Background: a motor beside a robot's forearm turns a hollow shaft through one pair of spur gears. This is the driven gear.

- Mate: a pinion of 40 teeth, module 1.5, 20° pressure angle, 16 mm face, 75 mm away. The ratio is 1.5 to 1.
- Shaft: a 49.98 mm journal, 16 mm long between a 55 mm shoulder and a circlip, with a 6 × 6 × 14 mm key.
- Torque on the shaft: 8 N m continuous, 21 N m in starts and stops, in both directions, at up to 3,750 rpm.
- Another gear turns 12 mm behind its rear face, and a wall stands 6 mm in front.
- It runs in grease and must come off the shaft for service.
- Quantity: 400 a year.

The centre distance and ratio give 60 teeth of module 1.5, 93 mm over the tips. In the worst start the teeth carry 21 N m / 0.045 m = 470 N, which bends them with about 470 / (16 × 1.5 × 0.42) = 47 MPa. Strength is ample; wear at 3,750 rpm matters more.

So the blank is 42CrMo4, bought hardened and tempered. It is turned, its keyway broached and its bore ground. The teeth are hobbed from that bore, so that they run true to the shaft, and then gas nitrided. Nitriding gives a hard flank without a quench, and the teeth need no grinding.

The 16 mm face is as long as the journal and longer than the key, so a plain disc does without a hub. Shoulder and circlip hold it lengthwise. About 15 mm of metal remains between keyway and tooth roots.

The model, in FreeCAD:

```python
"""Roll wheel. Z runs forward along the shaft: the rear face lies at z = 212, the front face at z = 228."""

import math
import FreeCAD as App
import Part
from FreeCAD import Vector

BACKLASH = 0.08


def polar(r, degrees):
    return r * math.cos(math.radians(degrees)), r * math.sin(math.radians(degrees))


SHAFT_MODULE = 1.5
SHAFT_WHEEL = 60
bore = 50
z0, z1 = 212, 228
tip = SHAFT_MODULE * (SHAFT_WHEEL / 2 + 1)
edge = 0.5
key_width = 6
roof = bore / 2 + 2.8


def spun(points):
    """A solid of revolution about Z, from (radius, z) corners."""
    corners = [Vector(r, 0, z) for r, z in points]
    half = Part.Face(Part.makePolygon(corners + corners[:1]))
    return half.revolve(Vector(0, 0, 0), Vector(0, 0, 1), 360)


def tooth_gap(m, count):
    """What a hob of 20 degrees leaves between two teeth, on +X."""
    pitch_r, slope, corner = m * count / 2, math.radians(20), 0.2 * m
    half = math.pi * m / 4 + BACKLASH / 2

    def rolled(x, deep, normal, r=0):
        run = deep / math.tan(normal)
        across, out = run + r * math.cos(normal), pitch_r - deep - r * math.sin(normal)
        return polar(math.hypot(across, out), math.degrees((x - run) / pitch_r + math.atan2(across, out)))

    flat = half - 1.25 * m * math.tan(slope) - corner * math.tan(math.radians(35))
    root = [rolled(flat, 1.25 * m - corner, math.radians(a), corner) for a in (90, 38, 20)]
    flank = [root[2]] + [rolled(half - deep * math.tan(slope), deep, slope) for deep in (0, -m)]
    edges = []
    for side in (1, -1):
        for arc in (root, flank):
            edges.append(Part.Arc(*[Vector(x, side * y, 0) for x, y in arc]).toShape())
    (x, y), (u, v) = root[0], flank[2]
    edges.append(Part.makeLine(Vector(x, y, 0), Vector(x, -y, 0)))
    edges.append(Part.makeLine(Vector(u, v, 0), Vector(u + m, 0, 0)))
    edges.append(Part.makeLine(Vector(u + m, 0, 0), Vector(u, -v, 0)))
    return Part.Face(Part.Wire(Part.sortEdges(edges)[0]))


# A turned piece's corners, with a chamfer on each square outer one.
wheel = spun([
    (bore / 2 + edge, z0),
    (tip - edge, z0),
    (tip, z0 + edge),
    (tip, z1 - edge),
    (tip - edge, z1),
    (bore / 2 + edge, z1),
    (bore / 2, z1 - edge),
    (bore / 2, z0 + edge),
])

gap = tooth_gap(SHAFT_MODULE, SHAFT_WHEEL).extrude(Vector(0, 0, z1 - z0))
gap.translate(Vector(0, 0, z0))
gaps = [gap.rotated(Vector(0, 0, 0), Vector(0, 0, 1), k * 360 / SHAFT_WHEEL) for k in range(SHAFT_WHEEL)]
wheel = wheel.cut(gaps)

keyway = Part.makeBox(roof, key_width, z1 - z0 + 2, Vector(0, -key_width / 2, z0 - 1))
result = wheel.cut(keyway)
Part.show(result)
```
